Please take on the lower half of the fairing round a drone's rear lift motor. We fit two per aircraft, 200 a year. All sizes are in mm from the axis of the tube that carries the motor: y toward the wing, z up.

The upper half meets you at z 0 with these half widths: 3.5 at y -64, 9.5 at -52, 17 at -38, 23.6 at -24, 27.4 at -11, 28.5 at 0, 26.6 at 12, 22 at 22, 16 at 32, 12.4 at 44 and 11.4 at 54. It comes to a point at y -68, which trails in cruise.

Inside is an aluminium mount: a plate 4 thick from y -14 to 24, its top centred at y 1, z -2 and rising toward the wing at 9°, then a collar 22 across, and from y 29 the 20 mm tube. Four M3 screws on a 25 circle, at 45°, clamp the motor from below. Their heads are 5.7 across and must stay reachable and tight for years. Weather and vibration.

Screws that clamp plastic lose their grip as it creeps. So the motor's screws do not touch this piece: four 6.4 mm holes let the heads bear on the aluminium mount. Short sleeves, 8.8 mm across, line the holes from the skin up to the plate, and a driver reaches in from below.

The shell is 1 mm of powder-printed PA12, painted, with no tool to buy for a double-curved shape. Its depth follows what lies inside. It is 10.5 mm under the plate, whose low edge is then about 1 mm clear, and 12.6 under the collar, which clears by 0.6.

Behind the motor the belly rises steadily to the point at y -68, so the air closes gently behind the pod. Toward the wing a 20.2 mm groove takes the tube, and the pod is bonded there, to the mount and to the upper half. A 10 mm hole lies on the motor's axis.

CAD program (CadQuery, mm):

```python
"""Rear pod."""

import math
import cadquery as cq

GLUE = 0.1  # bond line
SEAM = 0.2  # the groove's diameter exceeds the tube's by this
DRAFT = 2  # degrees, each way from a shell's widest line
TOE = 9
ARM_D = 20
PADDLE_T = 4
PADDLE_AT = (1, -2)
COLLAR_Y = 29
MOTOR_CIRCLE = 25  # four M3 on a 25 circle
POD_WALL = 1
POD_NECK = ((0, 28.5, -10.5, 19, 0, 4, 5), (12, 26.6, -11.5, 19, 0, 3.6, 5), (22, 22, -12.6, 18.5, 0, 3, 4), (32, 16, -12.6, 15, 0, 2.3, 2.6), (44, 12.4, -11.8, 12.2, 0, 2, 2), (54, 11.4, -11.4, 11.4, 0, 2, 2))
REAR_POD = ((-68, 0, 0, 0, 0, 2, 2), (-64, 3.5, -3.5, 4, 0, 2, 2), (-52, 9.5, -7, 10, 0, 2.3, 2.3), (-38, 17, -9, 16, 0, 2.8, 3), (-24, 23.6, -10, 18.5, 0, 3.4, 4.2), (-11, 27.4, -10.5, 19, 0, 4, 5), *POD_NECK)


def sin(angle):
    return math.sin(math.radians(angle))


def cos(angle):
    return math.cos(math.radians(angle))


def steps(first, last, count):
    return [first + (last - first) * k / count for k in range(count + 1)]


def through(rows, at):
    """The row at a place, on smooth curves through the given rows that never overshoot them."""
    k = max([0] + [i for i in range(len(rows) - 1) if rows[i][0] <= at])
    h = rows[k + 1][0] - rows[k][0]
    t = (at - rows[k][0]) / h

    def slope(i, c):
        a, b = ((rows[j + 1][c] - rows[j][c]) / (rows[j + 1][0] - rows[j][0]) for j in (max(i - 1, 0), min(i, len(rows) - 2)))
        return 2 * a * b / (a + b) if a * b > 0 else 0

    return [(1 + 2 * t) * (1 - t) ** 2 * rows[k][c] + t * (1 - t) ** 2 * h * slope(k, c) + t * t * (3 - 2 * t) * rows[k + 1][c] + t * t * (t - 1) * h * slope(k + 1, c) for c in range(1, len(rows[0]))]


def station(rows, y, inset=0.0):
    """Half width, bottom, top, widest line and fullness of a round-nosed body at y, inset from its skin."""
    domed = [(math.sqrt(r[0] - rows[0][0]), *r[1:]) for r in rows]
    row = lambda at: through(domed, math.sqrt(max(at - rows[0][0], 0)))
    near = [(row(y + inset * sin(a)), inset * cos(a)) for a in (steps(-90, 90, 24) if inset else [0])]
    return (min(r[0] - d for r, d in near), max(r[1] + d for r, d in near), min(r[2] - d for r, d in near), *row(y)[3:])


def arch(y, half, high, mid, full):
    """Half a section: from the widest line over the top (or under the bottom) and back."""
    lean = min(math.tan(math.radians(DRAFT)) * abs(high) / half, 0.2)
    reach = lambda a: (abs(cos(a)) ** full + abs(sin(a)) ** full) ** (-1 / full)
    points = [cq.Vector(half * reach(a) * cos(a) * (1 - lean * reach(a) * sin(a)), y, mid + high * reach(a) * sin(a)) for a in steps(0, 180, 12)]
    ways = [cq.Vector(-lean * half, 0, way * high) * (math.pi / 12) for way in (1, -1)]
    return cq.Edge.makeSpline(points, tangents=ways, parameters=list(range(13)), scale=False)


def section(rows, y, inset=0.0):
    half, bottom, top, mid, below, above = station(rows, y, inset)
    return cq.Wire.assembleEdges([arch(y, half, top - mid, mid, above), arch(y, half, bottom - mid, mid, below)])


def body(rows, inset=0.0, last=None):
    """The solid through a table of sections, from its nose to last."""
    last = rows[-1][0] if last is None else last
    nose = rows[0][0] + inset
    places = [nose + (last - nose) * (0.35 * t * t * (3 - 2 * t) + 0.65 * t * t) for t in steps(math.sqrt(0.25 / (last - nose)), 1, max(round((last - nose) / 22), 26))]
    return cq.Workplane(obj=cq.Solid.makeLoft([section(rows, y, inset) for y in places]))


PADDLE = cq.Plane(origin=(0, *PADDLE_AT), xDir=(1, 0, 0), normal=(0, -sin(TOE), cos(TOE)))  # the face that a lift motor stands on, from its arm's axis
MOTOR_SPOTS = [(MOTOR_CIRCLE / 2 * cos(a), MOTOR_CIRCLE / 2 * sin(a)) for a in (45, 135, 225, 315)]
rows = REAR_POD

tube = cq.Workplane("XZ", origin=(0, COLLAR_Y, 0)).circle((ARM_D + SEAM) / 2).extrude(COLLAR_Y - 70)
lower = cq.Workplane("XY", origin=(0, 0, -50)).rect(200, 200).extrude(50 - GLUE / 2)
half = body(rows).cut(body(rows, POD_WALL, rows[-1][0] - 4)).cut(tube).intersect(lower)

bosses = (
    cq.Workplane(PADDLE)
    .workplane(offset=-20)
    .pushPoints(MOTOR_SPOTS)
    .circle(8.8 / 2)
    .extrude(20 - PADDLE_T)
    .intersect(body(rows, POD_WALL / 2))
)
screws = cq.Workplane(PADDLE).pushPoints(MOTOR_SPOTS).circle(6.4 / 2).extrude(-20)  # the motor's screws bear on the mount, not on the nylon
shaft = cq.Workplane(PADDLE).circle(10 / 2).extrude(-20)

result = half.union(bosses).cut(screws).cut(shaft)
```
